Picked apples need somewhere soft to land. This tray hangs beside the square pedestal of a picking robot's arm and takes two apples, 65 to 85 mm across and up to 0.5 kg each. Two trays a year.

Datum: the pedestal's front outer edge; u outward, v back along the row, heights from the ground.
- A plate's rear face lies at v 0, from the pedestal to u 16, heights 648 to 716. It has 4 mm holes at u 8, heights 660 and 704.
- The arm can let go anywhere above u 206, v 50 to 150.
- A cable plug's flange, 52 × 12 mm, also fixes to you at v 0. Its 3.2 mm holes are at u 55 and 97, height 655.
- A 6 mm foam sheet will be stuck in where fruit lands.
- Stay above height 545, for the tyre, and within u 320.

Rain must not collect. The second apple should not fall on the first.

Two 85 mm apples in a row need 170 mm, so the pan is 200 mm long inside. It is a half round of 152 mm outside diameter with 3 mm walls. After the foam, its radius is 67 mm against 42.5 mm for the largest apple.

The pan slopes 10° along the row. The first apple rolls to the low end and leaves the high end free, and water runs to a 6 mm drain there. Dished ends avoid a hard corner. A 6 mm wide rim stiffens the edge.

An arm 22 mm deep and 25 mm high joins the pan to a block beside the pedestal. Two apples weigh 9.8 N, 158 mm out from the block: 1.55 N m and 0.7 MPa. The arm's front face also takes the plug.

Pan, arm and block would be several pieces in sheet. Printed in PA12 they are one, with 2.8 and 2.3 mm pilot holes for tapping screws. Two a year would never repay a mould.

The part in FreeCAD (millimetres):

```python
"""Scoop. A half-round pan for two apples, dished at both ends, on an arm from the pedestal.

Drawn where it stands on the robot: x = u + 328, y = v - 160, and z is the height above the ground.
"""

import FreeCAD as App
import Part
from FreeCAD import Vector

FAR = Vector(0, 1, 0)
PILOT = {2.9: 2.3, 3.5: 2.8}  # tapping screws: pilot holes in PA12


def turned(profile):
    """Revolves a profile of (radius, y) about y."""
    points = [Vector(0, y, r) for r, y in profile]
    section = Part.Face(Part.makePolygon(points + points[:1]))
    return section.revolve(Vector(0, 0, 0), Vector(0, 1, 0), 360)


def block(x, y, z, radius=0):
    """A block between the limits x, y and z, with its upright edges rounded."""
    box = Part.makeBox(x[1] - x[0], y[1] - y[0], z[1] - z[0], Vector(x[0], y[0], z[0]))
    if radius:
        upright = [e for e in box.Edges if abs(e.Curve.Direction.z) > 0.9]
        box = box.makeFillet(radius, upright)
    return box


def hole(at, along, d, depth):
    """A drilled hole."""
    return Part.makeCylinder(d / 2, depth, at, along)


ARM_X = 278
ARM_Y = -110
PEDESTAL = 100
SCOOP, SCOOP_LENGTH, SCOOP_WALL, SCOOP_SLOPE = 152, 200, 3, 10
SCOOP_DRAIN = 6
SCOOP_AT = App.Placement(Vector(534, -160, 668), App.Rotation(Vector(1, 0, 0), -SCOOP_SLOPE))
PEDESTAL_NEAR, PEDESTAL_RIGHT = ARM_Y - PEDESTAL / 2, ARM_X + PEDESTAL / 2
SCOOP_PLATE, SCOOP_PLATE_Z, SCOOP_BLOCK = 5, (648, 716), 48
PLUG_X = 404


def scoop_plate_holes():
    y = PEDESTAL_NEAR - SCOOP_PLATE
    return [Vector(PEDESTAL_RIGHT + 8, y, z) for z in (660, 704)]


def plug_screws():
    return [Vector(PLUG_X + x, PEDESTAL_NEAR - 3, 655) for x in (-21, 21)]


r, end = SCOOP / 2, SCOOP_LENGTH - 6

# The pan and its rim, in the scoop's own frame
pan = turned([(0, -6), (r - 14, -6), (r, 6), (r, end - 6), (r - 14, end + 6), (0, end + 6)])
rim = block((-r - 6, r + 6), (-7, SCOOP_LENGTH + 1), (-3, 0), 5)
upper_half = block((-r - 10, r + 10), (-10, SCOOP_LENGTH + 4), (0, r + 1))
pan = pan.cut(upper_half).fuse(rim).removeSplitter()

hollow = turned([
    (0, SCOOP_WALL - 6),
    (r - 15, SCOOP_WALL - 6),
    (r - SCOOP_WALL, 8),
    (r - SCOOP_WALL, end - 8),
    (r - 15, SCOOP_LENGTH - SCOOP_WALL),
    (0, SCOOP_LENGTH - SCOOP_WALL),
])
drain = Part.makeCylinder(SCOOP_DRAIN / 2, 11, Vector(0, end - 12, -r - 1))

pan, hollow, drain = [s.transformed(SCOOP_AT.toMatrix()) for s in (pan, hollow, drain)]

# The arm from the pedestal
mount = block((PEDESTAL_RIGHT + 0.5, PEDESTAL_RIGHT + SCOOP_BLOCK), (PEDESTAL_NEAR, PEDESTAL_NEAR + 36), SCOOP_PLATE_Z, 3)
arm = block((PEDESTAL_RIGHT + 10, SCOOP_AT.Base.x - r + 14), (PEDESTAL_NEAR, PEDESTAL_NEAR + 22), (638, 663))
part = pan.fuse(mount).fuse(arm).removeSplitter()

part = part.cut(hollow).cut(drain)
for at in scoop_plate_holes():
    part = part.cut(hole(at, FAR, PILOT[3.5], 22))
for at in plug_screws():
    part = part.cut(hole(at, FAR, PILOT[2.9], 15))

result = part.removeSplitter()
Part.show(result)
```
